Design the lower half of the sealed body of an 8 kg robotic mower. Datum in mm: x from the middle, y forward from the drive axle, z from the ground.

- Upper half: joint at z 147, over a 5 x 5 foam cord; its tongue reaches 2.5 below the joint and squeezes the cord.
- Drives: faces at x ±131, axle at z 107, 49.2 spigots with 49 x 2 O-rings, four 3.9 screws on a 48 square.
- Casters: swivels at (±108, 318), each with two 22 x 7 bearings, outer faces at z 122 and 156.
- Cutter: axis at y 187; a sliding cup 59.2 across, with three ribs to radius 32. Its bellows clamps at z 106. Height shaft at y 135; it turns a toothed ring round the cup, z 141 to 149, held down by a retainer on four 3.9 screws.
- Battery: 84 square, centred at y 2.5, from below up to z 140.5; plug above at y 21.5.
- Hatch: closes the battery's bay from below with a foam gasket; seat at z 57, four 3.9 screws at (±53, -35) and (±53, 40).
- Power board: above the battery, underside at z 151, four 2.9 screws at (±40, -35.5) and (±40, 40.5).
- Charging block: y 341, seat at z 84.
- Carrying grip: screws at (±58, -91); 160 N up or rearward, 39 below the rim.

The wheels leave 300 between them. Hosed down. 20,000 a year.

The part must hold many axes true to each other and keep water out, so I make it as one injection moulding. PP-GF30 is stiff and takes up hardly any water. The wall is 3 mm, but 2.6 mm round the battery bay.

The battery bay and the cutter's well are pockets moulded up into the tub; an 18 mm hole lets the battery's plug in. A 59.8 mm guide with three slots lets the cup slide but not turn.

The tool opens downward, with a slide for each drive seat. Each seat has a square frame, a round bore for the spigot and four screw bosses.

The caster bearings sit in 22.1 mm bores with eight small ribs that stand in to 21.8 mm. The ribs crush as the bearing goes in, so the fit depends less on shrinkage.

The rim has a groove 6 mm deep for the foam, and its screws stand outside it. The grip pries at its two ears, so a shelf, cross ribs and two gussets tie each ear to the wall.

CAD program (CadQuery, mm):

```python
"""Lower chassis."""

import math
import cadquery as cq

SIDES = (1, -1)  # right, left
AXLE_Z, SEAT_X = 107, 131  # drive axle; faces of the tub that carry the drives
SPINDLE_Y = 187
SWIVEL_X = 108
SWIVEL_Y = 318
MODULE, PINION_TEETH, RING_TEETH = 2, 13, 39
KNOB_Y = SPINDLE_Y - MODULE * (PINION_TEETH + RING_TEETH) / 2
WALL = 3
BIG_PILOT = 3.1
BIG_HOLE = 4.3
BIG_BOSS = 8
SMALL_PILOT = 2.3
SMALL_BOSS = 6.2


def flare(z0, z1, draft):
    return abs(z1 - z0) * math.tan(math.radians(draft))


def polar(r, angle, about=(0, 0)):
    return about[0] + r * math.cos(math.radians(angle)), about[1] + r * math.sin(math.radians(angle))


def both(places):
    """The places on the right, and their mirror images."""
    return [(s * p[0], *p[1:]) for p in places for s in (SIDES if p[0] else (1,))]


def whole(half):
    """An outline from its right half, listed from tail to nose."""
    return [*half, *((-p[0], *p[1:]) for p in reversed(half) if p[0])]


def group(parts):
    """Several parts on one stack, for a single union or cut."""
    return cq.Workplane().newObject([solid for part in parts for solid in part.solids().vals()])


def outline(corners, z=0.0, grow=0.0):
    """A level wire through corners (x, y, radius), anticlockwise, set outward by grow."""
    points, edges, ends = [cq.Vector(c[0], c[1], z) for c in corners], [], []
    for k, corner in enumerate(corners):
        a, b = (points[k] - points[k - 1]).normalized(), (points[(k + 1) % len(points)] - points[k]).normalized()
        out = cq.Vector(a.y + b.y, -a.x - b.x, 0) * (1 / (1 + a.dot(b)))
        p, turn = points[k] + out * grow, math.atan2(a.cross(b).z, a.dot(b))
        r = max(corner[2] + math.copysign(1, turn) * grow, 0.4) if len(corner) > 2 and corner[2] else 0
        reach = r * math.tan(abs(turn) / 2)
        ends.append((p - a * reach, p - out.normalized() * math.copysign(r / math.cos(turn / 2) - r, turn), p + b * reach, r))
    for (start, middle, end, r), following in zip(ends, ends[1:] + ends[:1]):
        edges += [cq.Edge.makeThreePointArc(start, middle, end)] if r else []
        edges.append(cq.Edge.makeLine(end, following[0]))
    return cq.Wire.assembleEdges(edges)


def loft(*wires):
    return cq.Workplane(obj=cq.Solid.makeLoft(list(wires), True))


def prism(corners, z0, z1, draft=1.0, grow=0.0):
    return loft(outline(corners, z0, grow), outline(corners, z1, grow + flare(z0, z1, draft)))


def oblong(x0, x1, y0, y1, r=0):
    (x0, x1), (y0, y1) = sorted((x0, x1)), sorted((y0, y1))
    return [(x0, y0, r), (x1, y0, r), (x1, y1, r), (x0, y1, r)]


def block(x0, x1, y0, y1, z0, z1, draft=1.0, r=0, grow=0.0):
    return prism(oblong(x0, x1, y0, y1, r), z0, z1, draft, grow)


def rib(a, b, z0, z1, thick=1.6, draft=0.6):
    a, b = cq.Vector(a[0], a[1], 0), cq.Vector(b[0], b[1], 0)
    side = (b - a).normalized().cross(cq.Vector(0, 0, 1)) * (thick / 2)
    return prism([(p.x, p.y) for p in (a + side, b + side, b - side, a - side)], z0, z1, draft)


def turned(profile, at=(0, 0)):
    """A profile (radius, z) revolved about an upright axis."""
    return cq.Workplane("XZ", origin=(at[0], at[1], 0)).polyline(profile).close().revolve(360, (0, 0, 0), (0, 1, 0))


def post(at, d, z0, z1, draft=1.0):
    return turned([(0, z0), (d / 2, z0), (d / 2 + flare(z0, z1, draft), z1), (0, z1)], at)


def pin_hole(at, d, z0, z1, lead=0.4):
    """A cored hole from its floor z0 to its mouth z1, with a lead-in."""
    way = math.copysign(1, z1 - z0)
    return turned([(0, z0), (d / 2, z0), (d / 2, z1 - way * lead), (d / 2 + lead, z1), (0, z1)], at)


def pilot(at, d, z0, z1):
    """The drafted hole of a thread-forming screw, d across at half its depth."""
    way, more = math.copysign(1, z1 - z0), flare(z0, z1, 0.55) / 2
    return turned([(0, z0), (d / 2 - more, z0), (d / 2 + more, z1 - way * 0.4), (d / 2 + more + 0.4, z1), (0, z1)], at)


def crosswise(solid, side=1):
    """A feature drawn in (y, z) with its height along x, on the right or left."""
    solid = cq.Workplane(obj=solid.val().moved(cq.Location(cq.Plane.named("YZ"))))
    return solid if side > 0 else solid.mirror("YZ")


TUB = whole([(92, -79, 12), (122, -48, 12), (122, 52, 12), (96, 96, 14), (96, 246, 12), (84, 262, 14), (84, 350, 10), (72, 363, 10)])
TUB_FLOOR = whole([(80, -58, 12), (115, -25, 12), (115, 40, 12), (85, 66, 14), (85, 238, 12), (76, 252, 14), (76, 337, 10), (66, 348, 10)])
FLOOR_Z, DECK_Z, FLANGE_Z, JOINT_Z, FLANGE_W = 50, 84, 138, 147, 7.5
TUB_STEP = [(67, FLOOR_Z), (82, DECK_Z)]
RIM_SCREWS = both([(0, -91), (120, -67), (124, 72), (108, 127), (108, 235), (96, 285), (59, 375)])
GRIP_SCREWS = both([(58, -91)])
GRIP_GUSSET_X, GRIP_GUSSET_H, GRIP_GUSSET_T = 8.6, 20, 1.8
TOWERS, TOWER_Z = both([(SWIVEL_X, SWIVEL_Y)]), (122, 156)
CASTER_SEAT, TOWER_BORE, CRUSH_RIBS = 21.8, 22.1, 8  # a 608 bearing is gripped by ribs that crush, in a bore that clears it
SEAT_W, SEAT_SCREW, SEAT_BORE = 66, 24, 49.4
HATCH = whole([(38, -55, 8), (60, -41, 8), (60, 46, 8), (38, 60, 8)])
HATCH_SCREWS, HATCH_TOP_Z = both([(53, -35), (53, 40)]), 57
BAY_Y, BAY_W, BAY_TOP_Z = 2.5, 85, 140.5  # battery bay
BAY = oblong(-BAY_W / 2, BAY_W / 2, BAY_Y - BAY_W / 2, BAY_Y + BAY_W / 2, 6)
PACK_PLUG = (0, 19)  # off the pack's centre, so that it goes home one way only
BAY_PORT, PORT_D = (PACK_PLUG[0], BAY_Y + PACK_PLUG[1]), 18
POWER_SCREWS, POWER_Z = both([(40, BAY_Y - 38), (40, BAY_Y + 38)]), 151
SPINDLE = (0, SPINDLE_Y)
WELL_R, WELL_Z, GUIDE_R, GEAR_Z, GEAR_W = 54, 106, 29.9, 141, 8  # height unit
WELL_SCREW_R, CUP_RIBS = 47.5, (90, 210, 330)
CLAMP_SCREWS = [polar(WELL_SCREW_R, 60 * k, SPINDLE) for k in range(6)]
RETAINER_SCREWS = [polar(WELL_SCREW_R, a, SPINDLE) for a in (30, 150, 225, 315)]
RETAINER_Z = GEAR_Z + GEAR_W + 0.2
CHARGE_SCREWS = both([(26, 342)])
CONTACT_Y = 341
FORK_X, FORK_YS, FORK_FLOOR, FORK_SLOT = 74, (110, SPINDLE_Y), 102, 2  # forks of the charge leads


def under_tub(depth=0.0):
    (y0, z0), (y1, z1) = TUB_STEP
    return crosswise(prism([(y0 - 6 - depth, z0 - 13.6), (400, z0 - 13.6), (400, z1 + depth), (y1 - depth * 0.65, z1 + depth, 8 + depth)], -150, 150, 0))


def tub_body(depth=0.0):
    """The lower chassis from outside, or what lies that deep inside it."""
    body = loft(outline(TUB_FLOOR, FLOOR_Z + depth, -depth * 0.9), outline(TUB, FLANGE_Z + 0.5, -depth))
    body = body.faces("<Z").edges().fillet(4 - depth * 0.8)
    scoop = [(0, 70), (69 + depth, 70), (64 + depth, DECK_Z + depth / 2), (51 + depth, 104 + depth / 2), (50 + depth, TOWER_Z[0] + depth), (0, TOWER_Z[0] + depth)]
    return body.cut(under_tub(depth)).cut(group([
        *(turned(scoop, p) for p in TOWERS),
        post(SPINDLE, 2 * (WELL_R + depth), WELL_Z + depth, 70, 1.5),
        prism(HATCH, HATCH_TOP_Z + depth, 45, 2, 0.4 + depth),
        prism(BAY, BAY_TOP_Z + depth, 52, 0.6, depth * 0.85),
    ]))


def ears(places, z0, z1, d=11):
    return [post(p, d, z0, z1, 1.5) for p in places]


def to_wall(place):
    """The shortest way from a place outside the tub to a straight side of its outline."""
    p, ways = cq.Vector(place[0], place[1], 0), []
    for a, b in zip(TUB, TUB[1:] + TUB[:1]):
        start = cq.Vector(a[0], a[1], 0)
        side = cq.Vector(b[0], b[1], 0) - start
        t = min(max((p - start).dot(side) / side.dot(side), 0), 1)
        ways.append(start + side * t - p)
    return min(ways, key=lambda way: way.Length)


def gussets(place):
    """Two ribs under the rim, from a screw's boss to the tub's wall."""
    way = to_wall(place)
    angle = math.degrees(math.atan2(way.y, way.x))
    return [rib(place, polar(way.Length * 1.6, angle + s * 24, place), FLANGE_Z - 7, FLANGE_Z + 1, 1.4) for s in SIDES]


def grip_gussets(place):
    """A shelf, two cross ribs and two gussets that box in an ear of the grip, from which the mower hangs when it is carried."""
    x, t, foot, shelf = GRIP_GUSSET_X, GRIP_GUSSET_T, FLANGE_Z - GRIP_GUSSET_H, JOINT_Z - WALL
    slope = crosswise(prism([(-4.4, JOINT_Z), (-4.2, FLANGE_Z), (17.5, foot), (17.5, JOINT_Z)], -12, 12, 0))
    ribs = [rib((s * x, -5), (s * x, 19), foot - 1, shelf + 1, t).intersect(slope) for s in SIDES]
    ribs += [rib((-x, y), (x, y), FLANGE_Z, shelf + 1, t) for y in (-3, 3.8)]
    return block(-x - 1.5, x + 1.5, -4.8, 6, shelf, JOINT_Z, 1.5, 0.5).union(group(ribs)).translate((*place, 0))


def crush_ribs(place, floor, mouth):
    way, r = math.copysign(1, mouth - floor), CASTER_SEAT / 2 + 0.8
    bead = [(0, floor - way), (0.83, floor - way), (0.77, mouth - way * 1.6), (0.4, mouth - way * 0.6), (0, mouth - way * 0.6)]
    return [turned(bead, polar(r, 360 * (k + 0.5) / CRUSH_RIBS, place)) for k in range(CRUSH_RIBS)]


half = SEAT_W / 2
tub = (
    tub_body()
    .cut(tub_body(WALL))
    .union(prism(BAY, BAY_TOP_Z + WALL, BAY_TOP_Z - 3, 0.6, WALL * 0.85))
    .cut(prism(BAY, BAY_TOP_Z, 52, 0.6))
)

# Rim with the groove for the seal
rim = prism(TUB, FLANGE_Z, JOINT_Z, 1, FLANGE_W).union(group(ears(RIM_SCREWS + GRIP_SCREWS, FLANGE_Z, JOINT_Z) + [post(p, 34, FLANGE_Z, FLANGE_Z + WALL) for p in TOWERS]))
groove = prism(TUB, FLANGE_Z + WALL, JOINT_Z + 1, 1, 5).cut(prism(TUB, JOINT_Z + 2, FLANGE_Z, 1, -0.2))
tub = tub.union(rim.cut(group([groove, prism(TUB, FLANGE_Z - 1, JOINT_Z + 1, 1, -WALL - 0.05)])))
inside = loft(outline(TUB_FLOOR, FLOOR_Z, -1.5), outline(TUB, FLANGE_Z + 0.5, -1.5), outline(TUB, JOINT_Z, -1.5))
tub = (
    tub
    .union(group([post(p, BIG_BOSS, FLANGE_Z - 8, FLANGE_Z + 1).union(group(gussets(p))).cut(inside) for p in RIM_SCREWS]))
    .union(group([grip_gussets(p).cut(group([inside, groove])) for p in GRIP_SCREWS]))
    .cut(group([pilot(p, BIG_PILOT, FLANGE_Z - 5.5, JOINT_Z) for p in RIM_SCREWS] + [pin_hole(p, BIG_HOLE, FLANGE_Z - 1, JOINT_Z) for p in GRIP_SCREWS]))
)

# Caster towers, each with two bearing seats
(low, high), r = TOWER_Z, TOWER_BORE / 2
for x, y in TOWERS:
    s = math.copysign(1, x)
    tub = (
        tub
        .union(turned([(0, low), (13.5, low), (13.8, FLANGE_Z + 1), (13.5, high), (0, high)], (x, y)))
        .union(group([rib((x - s * 6, y + t * 11), (s * 82, y + t * 16), low + 1, FLANGE_Z + WALL, 2) for t in SIDES]))
        .cut(turned([(0, low), (11.4, low), (r + 0.065, low + 0.5), (r, low + 7), (9.8, low + 7), (9.6, high - 7), (r, high - 7), (r + 0.065, high - 0.5), (11.4, high), (0, high)], (x, y)))
        .union(group(crush_ribs((x, y), low + 7, low) + crush_ribs((x, y), high - 7, high)))
    )

# Drive seats: a square frame, a round collar bored for the drive's spigot, and four bosses
corners = [(s * SEAT_SCREW, AXLE_Z + t * SEAT_SCREW) for s in SIDES for t in SIDES]
frame = block(-half, half, AXLE_Z - half, AXLE_Z + half, SEAT_X, 108, r=6).cut(block(-half, half, AXLE_Z - half, AXLE_Z + half, 107, SEAT_X + 1, r=6, grow=-2.6))
seat = frame.union(group([post((0, AXLE_Z), SEAT_BORE + 6.5, SEAT_X, 108), *(post(p, BIG_BOSS, SEAT_X, 108, 0.6) for p in corners)]))
bore = turned([(0, 105), (SEAT_BORE / 2 - 0.3, 105), (SEAT_BORE / 2, SEAT_X - 6), (SEAT_BORE / 2, SEAT_X - 1.55), (SEAT_BORE / 2 + 2.3, SEAT_X - 1.55), (SEAT_BORE / 2 + 2.4, SEAT_X), (0, SEAT_X)], (0, AXLE_Z))
for s in SIDES:
    tub = tub.union(group([crosswise(seat, s).cut(inside)]))
    tub = tub.cut(group([crosswise(hole, s) for hole in (bore, *(pilot(p, BIG_PILOT, SEAT_X - 11, SEAT_X) for p in corners))]))

# Guide of the motor cup, with three slots; posts of the retainer and the pinion
roof, top = WELL_Z + 1, GEAR_Z - 0.2
tub = (
    tub
    .union(post(SPINDLE, 2 * GUIDE_R + 5.6, top, roof, 0.6))
    .union(group([rib(polar(28, a, SPINDLE), polar(35, a, SPINDLE), top, roof, 8) for a in CUP_RIBS]))
    .union(group([rib(polar(31, a, SPINDLE), polar(45, a, SPINDLE), top, roof, 1.8) for a in (30, 150, 225, 315)]))
    .union(group([post(p, 8.4, RETAINER_Z, roof, 0.6) for p in RETAINER_SCREWS] + [post(p, SMALL_BOSS + 0.8, WELL_Z + 12, roof) for p in CLAMP_SCREWS]))
    .union(group([post((0, KNOB_Y), 13.5, top, DECK_Z + 1, 0.6).cut(post(SPINDLE, 2 * WELL_R + WALL, roof, 70, 1.5)), post((0, KNOB_Y), 9.8, top + 10, top - 1, 0.6)]))
    .cut(post((0, KNOB_Y), 5.4, WELL_Z + WALL, top + 11, 0.6))
    .cut(post(SPINDLE, 2 * GUIDE_R, top + 1, WELL_Z - 1, 0.55))
    .cut(group([rib(polar(20, a, SPINDLE), polar(32.2, a, SPINDLE), top + 1, WELL_Z - 1, 3.3, 0.55) for a in CUP_RIBS]))
    .cut(group([post(p, 5, RETAINER_Z - 14, WELL_Z, 0.6) for p in RETAINER_SCREWS]))
    .cut(group([pilot(p, BIG_PILOT, RETAINER_Z - 12, RETAINER_Z) for p in RETAINER_SCREWS] + [pilot(p, SMALL_PILOT, WELL_Z + 10, WELL_Z) for p in CLAMP_SCREWS]))
)

# Bosses of the hatch, the charging block and the boards
tub = (
    tub
    .union(group([post(p, BIG_BOSS, HATCH_TOP_Z + 14, HATCH_TOP_Z + 1) for p in HATCH_SCREWS] + [post(p, BIG_BOSS, DECK_Z + 14, DECK_Z + 1) for p in CHARGE_SCREWS]))
    .union(group([post(p, SMALL_BOSS, POWER_Z, BAY_TOP_Z + 1) for p in POWER_SCREWS]))
    .cut(group([pilot(p, BIG_PILOT, HATCH_TOP_Z + 12, HATCH_TOP_Z) for p in HATCH_SCREWS] + [pilot(p, BIG_PILOT, DECK_Z + 12, DECK_Z) for p in CHARGE_SCREWS]))
    .cut(group([pilot(p, SMALL_PILOT, POWER_Z - 9, POWER_Z) for p in POWER_SCREWS]))
    .cut(group([block(-14, 14, CONTACT_Y + 1, CONTACT_Y + 7, DECK_Z + 5, DECK_Z - 1, r=2), post(BAY_PORT, PORT_D, BAY_TOP_Z + 4, BAY_TOP_Z - 1)]))
)

# Ribs across the floor
tub = (
    tub
    .union(group([rib((s * 44, y), (s * 114, y), FLOOR_Z + 16, FLOOR_Z + 1.5).cut(prism(HATCH, HATCH_TOP_Z + 1.5, 45, 2, 2)) for s in SIDES for y in (-20, 24)]))
    .union(group([rib(polar(WELL_R + 2, a, SPINDLE), (s * 89, y), DECK_Z + 16, DECK_Z + 1.5) for s, a, y in ((1, 30, 232), (1, -30, 142), (-1, 150, 232), (-1, 210, 142))]))
    .union(group([rib((FORK_X - 6, y), (FORK_X + 6, y), FORK_FLOOR + 9, DECK_Z + 1.5, 1.8).cut(rib((FORK_X, y - 3), (FORK_X, y + 3), FORK_FLOOR, FORK_FLOOR + 10, FORK_SLOT)) for y in FORK_YS]))
)

result = tub
```
